A 33 g model airplane's body joins its parts and steadies it in yaw. With y aft of the wing's leading edge and z above ground, the 62 mm wing root sits on top, its chord line falling from z 77.8 to 75.1, and a 4.8 mm thick tailplane tongue (y 166 to 202.5) rises 1.5° aft from y 157, z 62.1. From below it takes a 20 × 32 × 7 mm cell (front y −44, underside z 50) behind a 20 mm wide hatch with 1.3 mm side ribs at y −36, z 45, a 23 × 50.2 × 1 mm frame (front y −2.2, underside z 33.5), an 18 × 32 mm receiver centred at y 25.5, z 37.6, and a nose plate of 18 × 12.6 × 1.4 mm (front y −50.6, z 46 to 58.6); motor leads drop to the receiver. On the frame stand a 21.5 × 35.5 mm rim round the receiver, up to z 36.5, two 4 mm screw bosses at y 6.4 and 44.6, up to z 37.8, and a 14.1 × 3.8 mm tower for the landing gear at y 1.5, up to z 42.6. From the nose plate a 3.4 mm stem runs forward at z 52.4 and carries a propeller. A film windscreen is glued to the cabin's front. Landings bring 3.3 N through plate or frame, outdoors; 100,000 a year.

The body must be light and take knocks, so it is expanded polypropylene, steam-moulded at 40 g/l. The mould parts on the centre plane, which lets the fin, 5.4 mm thick near its foot and about 3 mm near its top, be part of the same piece.

One core forms the cell bay, the frame's seat, the receiver's ledges and the nose plate's slot from below. It strips past the catch grooves, 1 mm deep, because foam gives. Another forms the cabin and the notches for the motor leads from above.

The foam beside the cell is 5 to 9 mm thick. Two round ribs squeeze it by 0.4 mm each, so it needs no strap. A room 16 mm wide behind it takes a fingertip and the slack of the leads. The tail slot, 4.85 mm high, is open at the rear, so the tailplane slides in. A slot across the nose lets a fingernail reach the hatch.

CAD program (CadQuery, mm):

```python
"""Fuselage."""

import math
import cadquery as cq

SPAN = 348
DRAFT = 1.0
GLUE = 0.05  # bond line
NOSE_Y, NOSE_Z = -57, 52.4
HULL = [
    (NOSE_Y, 4, 48.8, NOSE_Z, 56.2, 2, 2, 0),
    (-56, 7.5, 44.5, 52, 58.2, 2.1, 2.1, 0),
    (-53.5, 11, 40.5, 51, 60.6, 2.3, 2.4, 0),
    (-49, 14.2, 37, 50, 62.6, 2.5, 2.7, 0),
    (-41, 16.9, 34, 49, 64.8, 2.8, 3, 0.5),
    (-30, 18.5, 32.4, 48, 66.5, 2.9, 3.3, 1),
    (-21, 18.8, 31.9, 48, 67.3, 2.9, 3.3, 1.5),
    (-16, 18.7, 31.9, 48, 68.2, 2.9, 3.3, 2),  # foot of the windscreen
    (-9, 18.4, 32, 48, 72, 3, 3.6, 2.5),
    (0, 18, 32.2, 48, 77.4, 3.3, 4.8, 2),
    (10, 17.8, 32.3, 48, 82.5, 3.5, 6.4, 1.5),
    (24, 17.5, 32.3, 48, 84, 3.5, 6.4, 1.5),
    (44, 16.7, 32.4, 48.7, 81.2, 3.5, 5.4, 1.5),
    (62, 15.4, 34.7, 50.5, 76.4, 3, 4.4, 1.5),
    (86, 13, 39.8, 53.5, 70.2, 2.6, 3.2, 1.5),
    (120, 9.8, 46, 57.5, 69, 2.5, 2.7, 1),
    (160, 6.6, 52.4, 61, 68.8, 2.5, 2.7, 0),
    (192, 4.2, 56, 62, 68.8, 2.5, 2.7, 0),
    (200, 3.2, 56.9, 62, 68.6, 2.5, 2.7, 0),
    (203, 1.8, 58, 62, 67.6, 2.4, 2.4, 0),
]
PLATE = (0, 0.7, 0.95, 1, 1, 1, 1, 1, 1, 1, 0.95, 0.7, 0)
CREST = (0, 0.17, 0.48, 0.77, 0.96, 1, 0.92, 0.75, 0.53, 0.31, 0.14, 0.04, 0)
EDGE = 1.6  # half the plate's thickness, the least that foam beads fill
CHORD = 62
WING = [
    (0, 0, 77.8, CHORD, 75.1, 5.1, 2.4, EDGE),
    (10, 0, 77.8, CHORD, 75.1, 5.2, 2.4, EDGE),
    (17.5, 0, 78, CHORD, 75.4, 5.5, 2.9, EDGE),
    (22, 0, 78.3, CHORD, 76.1, 5.6, 2, EDGE),
    (27, 0, 78.8, CHORD, 76.8, 5.6, EDGE, EDGE),
    (35, 0, 79.7, CHORD, 77.8, 5.5, EDGE, EDGE),
    (51, 0, 81.5, CHORD, 79.8, 5.3, EDGE, EDGE),
    (67, 0, 83.3, CHORD, 81.8, 5.1, EDGE, EDGE),
    (82, 1, 85, 61.2, 83.7, 4.6, EDGE, EDGE),
    (120, 4.8, 89.4, 58.8, 88.5, 3.5, EDGE, EDGE),
    (150, 7.8, 92.9, 56.8, 92.3, 2.7, EDGE, EDGE),
    (160, 8.8, 94, 56.2, 93.5, 2.5, 1.7, 1.7),
    (165, 9.3, 94.7, 55.9, 92.7, 2.5, 1.9, 1.9),  # the rear corner droops from here
    (168.5, 9.8, 95, 55.6, 90, 2.7, 2.1, 2.1),
    (171.5, 10.6, 95, 55.2, 87.6, 2.7, 2.1, 2.1),
    (173.3, 12, 94.6, 53, 87.5, 2.1, 1.7, 1.7),
    (SPAN / 2, 14.5, 93.9, 49.5, 87.8, 1, 0.9, 0.9),
]
TAIL_Y, TAIL_Z, TAIL_SET = 157, 62.1, 1.5
TONGUE_Y = 166
TONGUE_T = 4.8
TAIL = cq.Location((0, TAIL_Y, TAIL_Z), (1, 0, 0), TAIL_SET) * cq.Location((0, -TAIL_Y, 0))
FIN = [(65.8, 112, 201.6, 2.4), (69, 128, 203.2, 2.7), (72, 146, 203.8, 2.7), (76.5, 158.5, 204.6, 2.6), (83, 166, 205.7, 2.4),
       (95, 177, 207.9, 2), (104.5, 186, 209.6, 1.7), (107.3, 189.5, 210, 1.5), (108.3, 193.5, 208.5, 0.8)]
PIN_D = 3.4
BULKHEAD_W, BULKHEAD_T, BULKHEAD_R, BULKHEAD_Y, BULKHEAD_Z = 18, 1.4, 4, -50.6, (46, 58.6)  # flat, of more area than the cell's end, and with 5 of foam between them
HATCH_W, BAY_W, BAY_ROOF, BAY_END = 20, 20.5, 50.3, 4
NAIL_Y, NAIL_H = -53.3, 2.6  # a slot across the nose, behind the propeller, where a fingernail gets onto the hatch's lip
CATCH_Y, CATCH_Z, CATCH_L, CATCH_H = -36, 43.5, 10, 1.3  # a rib on each side of the hatch, steep below, which lets go at 5 N on the lip
CELL_W, CELL_L, CELL_T, CELL_Y, CELL_Z = 20, 32, 7, -44, 50  # 702030 pouch with its protection strip
CELL_PLAY = 1  # along the cell, and under it for swelling
GRIP_Y, GRIP_R, CELL_GRIP = -27, 6, 0.4  # a round rib on each side squeezes the cell so far, and holds it with 5 N
FINGER_W, FINGER_TOP = 16, 62  # room behind the cell for a fingertip, and for the slack of the leads
CHANNEL_W = 7
FRAME_Z, FRAME_T, FRAME_W, FRAME_Y = 33.5, 1, 23, (-2.2, 48)
WINDOW_GAP, RIM_T, RIM_TOP = 0.5, 1.2, 36.5  # the window that the receiver passes through, and the rim that stiffens it
SCREW_SPACING = 38.2
BOSS_D = 3.8
BOSS_TOP = 37.8
BOARD_W = 18
BOARD_L = 32
BOARD_T = 0.8
BOARD_Y = 25.5
BOARD_Z = 37.2
BOARD_GRIP, LEDGE = 0.4, 1.5  # the cover presses the board so far into its foam ledges
CABIN_PLAN, CABIN_FLOOR = [(12, 8), (12, 38), (9.5, 56)], 42
NOTCH_X, NOTCH_W, NOTCH_H = 14, 5.5, 3.4  # under the wing root, for the motors' leads
GROOVE_FROM = (55, 42.3)
GROOVE_TO = (1, 29)
GEAR_Y = 1.5


def tan(degrees):
    return math.tan(math.radians(degrees))


def running(steps):
    """Running totals of the steps, from zero."""
    totals = [0]
    for step in steps:
        totals.append(totals[-1] + step)
    return totals


def passed(marks, s):
    """How many of the rising marks lie at or before s."""
    return sum(mark <= s for mark in marks)


def faired(rows, step):
    """Rows at even steps, on curves that pass through the given rows and never overshoot them."""
    gaps = [math.hypot(b[0] - a[0], max(abs(v - u) for u, v in zip(a[1:5], b[1:5]))) for a, b in zip(rows, rows[1:])]
    rates = [[(v - u) / h for u, v in zip(a, b)] for a, b, h in zip(rows, rows[1:], gaps)]
    slopes = [rates[0], *([2 * p * q / (p + q) if p * q > 0 else 0 for p, q in zip(a, b)] for a, b in zip(rates, rates[1:])), rates[-1]]
    run, count, out = running(gaps), round(sum(gaps) / step), []
    for i in range(count + 1):
        s = run[-1] * i / count
        k = min(passed(run, s), len(gaps)) - 1
        t, h = (s - run[k]) / gaps[k], gaps[k]
        out.append(tuple((1 + 2 * t) * (1 - t) ** 2 * a + t * (1 - t) ** 2 * h * p + t * t * (3 - 2 * t) * b + t * t * (t - 1) * h * q
                         for a, b, p, q in zip(rows[k], rows[k + 1], slopes[k], slopes[k + 1])))
    return out


def row_at(rows, station):
    fine = faired(rows, 0.5)
    k = min(max(passed([r[0] for r in fine], station), 1), len(fine) - 1)
    t = (station - fine[k - 1][0]) / (fine[k][0] - fine[k - 1][0])
    return tuple(a + (b - a) * t for a, b in zip(fine[k - 1], fine[k]))


def bulkhead(y, half, keel, mid, crown, below, above, tumble):
    """A fuselage section: two sides from keel to crown, each leaving the centre plane with draft."""
    fine = []
    for k in range(401):
        turn = math.pi * (k / 400 - 0.5)
        high, power, lean = (crown - mid, above, tumble) if k > 200 else (keel - mid, below, 0)
        rise, out = abs(math.sin(turn)) ** (2 / power), max(math.cos(turn), 0) ** (2 / power) * (0 < k < 400)
        x = (half - tan(lean) * high * rise ** 1.5) * out
        fine.append((x, mid + (high - math.copysign(tan(DRAFT) * x, high)) * rise))
    run = running(math.dist(a, b) for a, b in zip(fine, fine[1:]))
    spots = [(passed(run, run[-1] * k / 16) - 1, run[-1] * k / 16) for k in range(1, 16)]
    points = [fine[0], *([a + (b - a) * (s - run[i]) / (run[i + 1] - run[i]) for a, b in zip(fine[i], fine[i + 1])] for i, s in spots), fine[-1]]
    return cq.Wire.assembleEdges([
        cq.Edge.makeSpline([cq.Vector(side * x, y, z) for x, z in points],
                           tangents=[cq.Vector(way * side, 0, tan(1.5 * DRAFT)) * (run[-1] / 16) for way in (1, -1)],
                           parameters=list(range(17)), scale=False)
        for side in (1, -1)
    ])


def profile(height, edge=EDGE):
    """Heights over the chord of one side of a section."""
    plate = math.copysign(min(abs(height), edge), height)
    return [plate * p + (height - plate) * c for p, c in zip(PLATE, CREST)]


def skin_line(row, height):
    """One side of a section, from the leading to the trailing edge."""
    x, y0, z0, y1, z1 = row[:5]
    along, over = [(1 - math.cos(math.pi * k / 12)) / 2 for k in range(13)], profile(height, *row[7:])
    points = [cq.Vector(x, y0 + (y1 - y0) * u, z0 + (z1 - z0) * u + h) for u, h in zip(along, over)]
    return cq.Edge.makeSpline(points, tangents=[cq.Vector(0, 0, 1.2 * over[1]), cq.Vector(0, 0, -1.2 * over[-2])],
                              parameters=list(range(13)), scale=False)


def panel(rows, step, at):
    """A wing, fin or blade along X."""
    return cq.Solid.makeLoft([cq.Wire.assembleEdges([skin_line(r, r[5]), skin_line(r, -r[6])]).moved(at) for r in faired(rows, step)])


def pod(rows, step):
    """A fuselage or fairing along Y."""
    return cq.Solid.makeLoft([bulkhead(*r) for r in faired(rows, step)])


def underside(x, y):
    """Height of the wing's lower face."""
    _, y0, z0, y1, z1, _, down, edge = row_at(WING, abs(x))
    u = (y - y0) / (y1 - y0)
    k, part = divmod(math.acos(1 - 2 * u) * 12 / math.pi, 1)
    a, b = profile(down, edge)[int(k):int(k) + 2]
    return z0 + (z1 - z0) * u - a - (b - a) * part


def pocket(width, y0, y1, top, at):
    """Room that a core leaves as it is drawn down out of the belly; it has its sizes at the height given."""
    def rim(z):
        grown = 2 * tan(DRAFT) * (at - z)
        return cq.Workplane("XY", origin=(0, (y0 + y1) / 2, z)).rect(width + grown, y1 - y0 + grown).val()
    return cq.Solid.makeLoft([rim(25), rim(top)], True)


def across(y0, y1, z0, z1, half, taper):
    """A side rectangle drawn out both ways from the centre plane, shrinking by the taper."""
    def side(x):
        shrunk = 2 * tan(taper) * abs(x)
        return cq.Workplane("YZ", origin=(x, (y0 + y1) / 2, (z0 + z1) / 2)).rect(y1 - y0 - shrunk, z1 - z0 - shrunk).val()
    return cq.Solid.makeLoft([side(-half), side(0), side(half)], True)


def fuselage_skin():
    upright = cq.Location(cq.Plane(origin=(0, 0, 0), xDir=(0, 0, 1), normal=(-1, 0, 0)))
    fin = panel([(z, y0, 0, y1, 0, t, t) for z, y0, y1, t in FIN], 3, upright)
    return pod(HULL, 4).fuse(fin).clean()


def saddle():
    """The wing's seat on the cabin roof, crowned for draft."""
    root = WING[0]
    line = skin_line(root, -root[6])
    nose, tail = line.startPoint(), line.endPoint()
    top = cq.Wire.makePolygon([tail, tail + cq.Vector(0, 8, 20), nose + cq.Vector(0, -3, 17), nose])
    outline = cq.Wire.assembleEdges([line, *top.Edges()])
    reach = 25
    return cq.Solid.makeLoft([outline.translate(cq.Vector(x, 0, -tan(0.7 * DRAFT) * abs(x))) for x in (-reach, 0, reach)], True)


def tail_slot():
    half = (TONGUE_T + GLUE) / 2
    return across(TONGUE_Y, 215, -half, half, 10, -0.7 * DRAFT).moved(TAIL)


def catch_ribs(lift=0):
    """The hatch's catch; lifted a little, they are its grooves, which then draw it shut."""
    x, z = HATCH_W / 2, CATCH_Z + lift

    def outline(out, z0, z1, length):
        return cq.Workplane("YZ", origin=(x + out, CATCH_Y, (z0 + z1) / 2)).rect(length, z1 - z0).val()

    rib = cq.Solid.makeLoft([outline(-0.2, z, z + 4.5, CATCH_L + 2 + 4 * lift), outline(CATCH_H, z + 0.9, z + 1.7, CATCH_L + 4 * lift)], True)
    return [rib, rib.mirror("YZ")]


def cell_bay():
    """The hatch's opening. Its roof steps down to the wall behind the bulkhead, and up to the cell's pocket, which has a rib on each side."""
    back, front, rear, top = BULKHEAD_Y + BULKHEAD_T + GLUE, CELL_Y, CELL_Y + CELL_L + CELL_PLAY, CELL_Z + CELL_T
    low, lean, half = BULKHEAD_Z[0], 0.15, lambda z: BAY_W / 2 + tan(0.6 * DRAFT) * (CELL_Z + CELL_T / 2 - z)
    walls = (
        cq.Workplane("XZ")
        .polyline([(-half(20), 20), (half(20), 20), (half(70), 70), (-half(70), 70)])
        .close()
        .extrude(-NOSE_Y + 5, both=True)
    )
    bay = (
        cq.Workplane("YZ")
        .polyline([(NOSE_Y - 3, 25), (BAY_END + 3 * lean, 25), (BAY_END, CELL_Z), (rear + lean, CELL_Z), (rear, top), (front, top), (front - lean, low),
                   (back + lean / 2, low), (back, BAY_ROOF), (NOSE_Y - 3, BAY_ROOF)])
        .close()
        .extrude(BAY_W, both=True)
        .intersect(walls)
    )
    grip = turned([(0, -0.5), (GRIP_R - 0.9, -0.5), (GRIP_R - 0.03, 1.5), (GRIP_R + 0.05, CELL_T + 1), (0, CELL_T + 1)])
    for side in (-1, 1):
        bay = bay.cut(grip.translate((side * (CELL_W / 2 + GRIP_R - CELL_GRIP), GRIP_Y, CELL_Z)))
    return bay.val()


def pin_seat():
    """The slot that the nose pin's bulkhead is glued into from below, and the bed of its stem."""
    def rim(z, grown):
        return cq.Workplane("XY", origin=(0, BULKHEAD_Y + BULKHEAD_T / 2, z)).rect(BULKHEAD_W + 2 * grown, BULKHEAD_T + 2 * grown).val()
    slot = cq.Solid.makeLoft([rim(BAY_ROOF - 0.5, GLUE + 0.06), rim(BULKHEAD_Z[1] + GLUE, GLUE - 0.03)], True)
    r = PIN_D / 2 + GLUE
    bed = (
        cq.Workplane("XZ", origin=(0, BULKHEAD_Y + 0.2, NOSE_Z))
        .moveTo(-r, 0)
        .threePointArc((0, r), (r, 0))
        .lineTo(r + 0.1, -4)
        .lineTo(-r - 0.1, -4)
        .close()
        .extrude(BULKHEAD_Y - NOSE_Y + 3)
    )
    return cq.Workplane(obj=slot).faces(">Z").edges("|Y").fillet(BULKHEAD_R).union(bed).val()


def belly_rooms():
    """Bay, seat of the nose pin, room for a finger, lead channel, seats of frame and receiver, and the well up into the cabin"""
    cell_end, board_y0, board_y1 = CELL_Y + CELL_L, BOARD_Y - BOARD_L / 2, BOARD_Y + BOARD_L / 2
    rim = WINDOW_GAP + RIM_T + 0.1
    return [
        cell_bay(),
        pin_seat(),
        pocket(FINGER_W, cell_end - 1, BAY_END - 0.3, FINGER_TOP, FINGER_TOP),
        pocket(CHANNEL_W, cell_end + 2, board_y0 + LEDGE + 2, FINGER_TOP - 0.5, FINGER_TOP),
        pocket(FRAME_W + 2 * GLUE, FRAME_Y[0] - GLUE, FRAME_Y[1] + GLUE, FRAME_Z + FRAME_T + GLUE, FRAME_Z + FRAME_T),
        pocket(BOARD_W + 2 * rim, GEAR_Y, board_y1 + rim, RIM_TOP + GLUE, RIM_TOP),
        pocket(BOSS_D + 0.4, GEAR_Y, BOARD_Y + (SCREW_SPACING + BOSS_D) / 2 + 0.2, BOSS_TOP + 0.2, BOSS_TOP),
        pocket(BOARD_W + 0.2, board_y0 - 0.1, board_y1 + 0.1, BOARD_Z + BOARD_T - BOARD_GRIP, BOARD_Z),
        pocket(BOARD_W - 2 * LEDGE, board_y0 + LEDGE, board_y1 - LEDGE, CABIN_FLOOR + 0.5, BOARD_Z),
        *catch_ribs(0.1),
    ]


def cabin_plan(grown):
    """The cabin's mouth under the wing, with its walls moved out by so much."""
    (x0, y0), (x1, y1), (x2, y2) = CABIN_PLAN
    right = [(x0 + grown, y0 - grown), (x1 + grown, y1), (x2 + grown, y2 + grown)]
    points = [*right, *[(-x, y) for x, y in right[::-1]]]
    outline = cq.Face.makeFromWires(cq.Wire.makePolygon([cq.Vector(x, y, 0) for x, y in points], close=True))
    return outline.fillet2D(3 + grown, outline.Vertices()).outerWire()


def cabin_rooms():
    """Room that a core leaves as it is drawn up through the wing's seat: the cabin, and the notches for the motors' leads"""
    mouth, top, lead = underside(0, CHORD / 2), 120, groove_point(NOTCH_X)
    cabin = [cabin_plan(tan(DRAFT) * (z - mouth)).translate(cq.Vector(0, 0, z)) for z in (CABIN_FLOOR, top)]
    notch = [
        cq.Workplane("XY", origin=(0, lead.y, z))
        .rect(50 + 2 * tan(DRAFT) * (z - lead.z), NOTCH_W + 2 * tan(DRAFT) * (z - lead.z))
        .val()
        for z in (lead.z - NOTCH_H, top)
    ]
    return [cq.Solid.makeLoft(cabin, True), cq.Solid.makeLoft(notch, True)]


def nail_slot():
    return across(NOSE_Y - 3, NAIL_Y, BAY_ROOF - 0.1, BAY_ROOF + NAIL_H, 15, -0.7 * DRAFT)


def groove_point(x):
    (x0, y0), (x1, y1) = GROOVE_FROM, GROOVE_TO
    y = y0 + (y1 - y0) * (x - x0) / (x1 - x0)
    return cq.Vector(x, y, underside(x, y))


def turned(outline):
    """A round piece about Z from its half section (radius, z)."""
    return cq.Workplane("XZ").polyline(outline).close().revolve(360, (0, 0, 0), (0, 1, 0))


fuselage = fuselage_skin()
fuselage = fuselage.cut(saddle(), tail_slot(), nail_slot()).clean()
fuselage = fuselage.cut(*belly_rooms()).clean()
fuselage = fuselage.cut(*cabin_rooms()).clean()

result = cq.Workplane(obj=fuselage)
```
